- Upper bearing of a servo's output shaft, pressed into the plastic roof from below.
- Datum: the shaft's axis and the bushing's lower face, in mm.
- Seat in the roof: 9.96 across, 2.5 deep, ending at a shoulder with a 6.4 hole.
- Shaft: glass-filled polyamide, 6 across. Its 5.9 spline must pass through first, during assembly.
- A 6.8 collar on the shaft turns 0.2 below the bushing and may touch it.
- Running play wanted once pressed in: 0.08. The press closes the bore by about 0.02.
- Load: 95 N sideways at worst, at up to 80 rpm, swinging through 180 degrees.
- 0 to 60 °C, dust, little grease; 200,000 a year.

A shaft that swings slowly under 95 N needs a slippery bearing more than a fast one. Over the 6 mm shaft and about 2.3 mm of plain bore, the pressure is 95 / (6 × 2.3) = 7 MPa, which acetal bears with little grease. It also runs well against polyamide, though the shaft's glass fibres may wear it, which is to be tested. Moulding gives the ring in one shot.

The outside is 10 mm, for a press of 0.04 mm in the seat. The bore is moulded at 6.1 mm and closes to 6.08 mm when the ring is pressed home. The upper outer edge has a 0.3 mm chamfer to start the press. The lower end of the bore has a small lead-in that guides the spline when the roof comes down over the shaft.

No flange is needed: the shoulder holds the ring from above and the shaft's collar from below.

CAD program (CadQuery, mm):

```python
"""Output bushing."""

import cadquery as cq

LEAD_IN = 0.3
JOURNAL_D = 6
JOURNAL_PLAY = 0.1
BUSH_D = 10
BUSH_L = 2.5

bush = (
    cq.Workplane("XY")
    .circle(BUSH_D / 2)
    .extrude(BUSH_L)
    .faces(">Z")
    .edges()
    .chamfer(LEAD_IN)
    .faces(">Z")
    .workplane()
    .hole(JOURNAL_D + JOURNAL_PLAY)
)
lead_in = cq.Workplane("XY").circle((JOURNAL_D + LEAD_IN) / 2).extrude(LEAD_IN, taper=30)

result = bush.cut(lead_in)
```
